This part carries one coil of a guitar pickup and the six adjustable steel poles inside it. The coil is 5,000 turns of 0.063 mm enamelled wire.

Datum: the middle of the underside, which rests on a flat steel bar. The pickup's cover closes the space 8.5 mm above, except for a 5.4 mm hole over each pole's head, and the part fills that height. Along the row there is 69 mm of room, and across it 18 mm, because a second coil lies alongside.

The poles are M3 x 12 screws with heads 5 mm across and 3.1 mm high. They stand at ±5, ±15 and ±25 mm, and their heads must sit 6 mm above the datum. They are turned from above to set their height and must stay put. Two 2.2 mm tapping screws come up from below at ±20 mm and reach 5.3 mm in.

The finished pickup is dipped in molten wax. Yearly need: 6,000.

Polycarbonate insulates, stands the molten wax and can be moulded in thin walls. Slides form the winding groove.

The core is 57.4 x 7.2 mm with round ends, so the fine wire meets no sharp corner. The flanges reach 4.7 mm beyond it, which makes the part 66.8 x 16.6 mm. They are 1 mm thick at the rim and slightly thicker at the core, for draft. The groove is about 4.7 x 6.3 mm, or 30 mm². The copper takes 5,000 x 0.0031 = 16 mm², which leaves room for enamel and gaps.

The pole holes narrow to 2.5 mm, so the M3 screws cut their own thread and hold their setting by friction. Seats 5.2 mm across and 2.5 mm deep take the heads and leave 1 mm of wall on each side. The tapping screws get holes that narrow to 1.6 mm. Three more holes, at -10, 0 and 10 mm, keep the walls even.

CAD program (FreeCAD, mm):

```python
"""Screw bobbin."""

import FreeCAD as App
import Part
from FreeCAD import Vector

POLE_X = [(i - 2.5) * 10 for i in range(6)]
BOBBIN_CORE, BOBBIN_H, BOBBIN_RIM, BOBBIN_SCREW_X = (57.4, 7.2, 3.5), 8.5, 4.7, 20
POLE_HEAD, POLE_SEAT = 5, 2.5
FLANGE = 1  # of the bobbins


def bobbin_slice(core, grow, z=0):
    x, y = core[0] / 2 - core[2], core[1] / 2 - core[2]
    arcs = [
        Part.makeCircle(
            core[2] + grow, Vector(cx, cy, z), Vector(0, 0, 1), 90 * i, 90 * i + 90
        )
        for i, (cx, cy) in enumerate([(x, y), (-x, y), (-x, -y), (x, -y)])
    ]
    edges = []
    for arc, following in zip(arcs, arcs[1:] + arcs[:1]):
        side = Part.makeLine(arc.Vertexes[-1].Point, following.Vertexes[0].Point)
        edges += [arc, side]
    return Part.Wire(edges)


def bobbin_blank(core, height, rim):
    """A core between two flanges that thicken toward it for draft."""
    inner, outer = bobbin_slice(core, 0), bobbin_slice(core, rim)
    flange = Part.Face(outer).extrude(Vector(0, 0, FLANGE))
    draft = Part.makeLoft(
        [bobbin_slice(core, rim, FLANGE), bobbin_slice(core, 0, FLANGE + 0.1)],
        True,  # solid
        True,  # ruled
    )
    flange = flange.fuse(draft).removeSplitter()
    return (
        Part.Face(inner)
        .extrude(Vector(0, 0, height))
        .fuse([flange, flange.mirror(Vector(0, 0, height / 2), Vector(0, 0, 1))])
        .removeSplitter()
    )


def cored(xs, d, height):
    """Holes from the underside that narrow to d, for draft."""
    return [
        Part.makeCone(d / 2 + 0.01 * height, d / 2, height, Vector(x, 0, 0))
        for x in xs
    ]


pole_d = 2.5
seat_d = POLE_HEAD + 0.2

seats = [
    Part.makeCylinder(seat_d / 2, POLE_SEAT, Vector(x, 0, BOBBIN_H - POLE_SEAT))
    for x in POLE_X
]

result = (
    bobbin_blank(BOBBIN_CORE, BOBBIN_H, BOBBIN_RIM)
    .cut(cored(POLE_X, pole_d, BOBBIN_H - POLE_SEAT))
    .cut(seats)
    .cut(cored((-BOBBIN_SCREW_X, BOBBIN_SCREW_X), 1.6, BOBBIN_H))
    .cut(cored((-10, 0, 10), 2.5, BOBBIN_H))  # keep the walls even
)
Part.show(result)
```
